Two belt-driven slides carry the gantry of a painting machine along the tops of a welded tube frame. Each slide needs three level seats to be screwed to, and the bracket of the drive needs a seventh.

- The seats stand on 90 mm square tubes with 4 mm corner radii. Six lie along their tube, up to 5 mm off its centre line. The seventh lies across its tube, 23 mm off centre, and may overhang.
- Slide and bracket have holes for M4 screws at ±25 mm lengthwise and ±14 mm crosswise from the seat's centre. The screws reach up to 8.5 mm below the seat's top.
- The slide's foot is 50 mm wide, the bracket's 60 x 80 mm.
- Shims of 0.5 to 1.5 mm take up what height error is left.
- Worst load: 23 N m from the drive, tipping the seat lengthwise.
- 840 a year.

Welding pulls a tube frame out of true by more than the play of an M4 screw, so the threads can't be made beforehand. I use a plain block of S235, laser-cut to 80 x 60 mm with 3 mm corners. It is welded on, then drilled and tapped in place through a template that spans all the seats.

The 80 x 60 mm outline gives the bracket its full foot. It also leaves room for a weld on the tube's flat, which is 82 mm wide: half of 60 plus the 5 mm offset is 35 mm.

The thickness is 10 mm, so a screw that reaches 8.5 mm in has full thread and never touches the tube wall. The drive's 23 N m over the 50 mm pitch is 460 N, or 230 N for each of two screws, which is little for an M4 in steel.

The part in build123d (millimetres):

```python
"""Pad."""

from build123d import *

UP = (0, 0, 1)
RIGHT = (1, 0, 0)
BACK = (0, 1, 0)
SIDES = (-1, 1)
MOUNT_PATTERN = [(a * 25, b * 14) for a in SIDES for b in SIDES]
PAD = (80, 60, 10)


def at(point=(0, 0, 0), axis=UP, x=None):
    """A place whose z points along axis."""
    return Plane(point, x or (BACK if axis[0] else RIGHT), axis).location


def span(size, middle=0):
    return middle - size / 2, middle + size / 2


def rods(d, points, way, length, mode=Mode.ADD):
    with Locations(*[at(p, way) for p in points]):
        Cylinder(d / 2, length, align=(Align.CENTER, Align.CENTER, Align.MIN), mode=mode)


def holes(d, points, way, depth):
    rods(d, points, way, depth, Mode.SUBTRACT)


def outline(corners):
    """A polygon; a third number rounds that corner."""
    with BuildSketch() as sketch:
        Polygon(*[c[:2] for c in corners], align=None)
        for x, y, radius in (c for c in corners if len(c) == 3):
            fillet(sketch.vertices().sort_by_distance((x, y, 0))[0], radius)
    return sketch.sketch


def plate(x, y, radius=0):
    return outline([(a, b, radius)[:3 if radius else 2] for a, b in ((x[0], y[0]), (x[1], y[0]), (x[1], y[1]), (x[0], y[1]))])


def along_z(section, z, mode=Mode.ADD):
    extrude(Plane.XY.offset(z[0]) * section, z[1] - z[0], dir=UP, mode=mode)


with BuildPart() as part:
    along_z(plate(span(PAD[0]), span(PAD[1]), 3), (0, PAD[2]))
    holes(4, [(*p, 0) for p in MOUNT_PATTERN], UP, PAD[2])

result = part.part
```
